A coil spring keeps the drive of a positioning stage free of backlash. It is 7 mm outside and 4.4 mm inside, with a free length of 10.4 mm and a rate of 52 N/mm. Something has to close the hole that it is fitted through, hold its end central and set its force to 94 N, within a few newtons.

Take the compressed spring's outer end as datum, positive outwards; its other end rests on a seat 8.6 mm inside, which moves by 0.15 mm at most. The part is used in two aluminium walls. One reaches from 0.6 to 7 mm, the other from -0.7 to 3.8 mm with a housing wall only 4.5 mm out. Either can be bored up to 8 mm on the spring's axis. Access is from outside, but to the second wall only before it goes into the housing. The force reaches 102 N in an overload. Indoors; 400 a year.

The force must be adjustable, so the cap is a threaded plug. M8 x 0.75 is large enough: its core of about 7.2 mm lets the 7 mm spring pass through the same hole. A full turn changes the force by 0.75 x 52 = 39 N and ten degrees by 1.1 N, which is fine enough.

The second place limits the length. With a body of 3.8 mm the tail ends flush with that wall, 0.7 mm short of the housing. Between the end chamfers, at least 2.7 mm of full thread engages in either wall, which is ample for 102 N.

A spigot of 4.2 mm diameter and 1.5 mm length enters the spring's 4.4 mm bore and keeps it central. Its tip is chamfered so that the coil slides on.

A 3 mm hexagon socket, 2.5 mm deep, takes the key without anything standing out. Stainless 303 turns freely, and no surface here needs hardening.

CAD program (CadQuery, mm):

```python
"""Spring cap. M8 x 0.75, with a spigot for the return spring; it sets the preload and takes thread locker.
The origin is at the spring's outer end; z points inwards, to the spring, so the body lies at negative z"""

import math
import cadquery as cq

CAP_D = 8
CAP_L = 3.8
CAP_SPIGOT = 4.2
CAP_SPIGOT_L = 1.5
CAP_KEY = 3
KEY_DEPTH, KEY_PILOT, THREAD_LEAD = 2.5, 3, 0.5


def hex_socket(key, z):
    """A broached socket in the face at z, which looks down, over a drilled pilot."""
    return cq.Workplane("XY", origin=(0, 0, z)).polygon(6, 2 * key / math.sqrt(3)).extrude(KEY_DEPTH)


cap = cq.Workplane("XY").circle(CAP_D / 2).extrude(-CAP_L).edges("%CIRCLE").chamfer(THREAD_LEAD)
spigot = cq.Workplane("XY").circle(CAP_SPIGOT / 2).extrude(CAP_SPIGOT_L).faces(">Z").edges().chamfer(THREAD_LEAD)
pilot = cq.Workplane("XY", origin=(0, 0, -CAP_L)).circle(CAP_KEY / 2).extrude(KEY_PILOT)

result = cap.union(spigot).cut(hex_socket(CAP_KEY, -CAP_L)).cut(pilot)
```
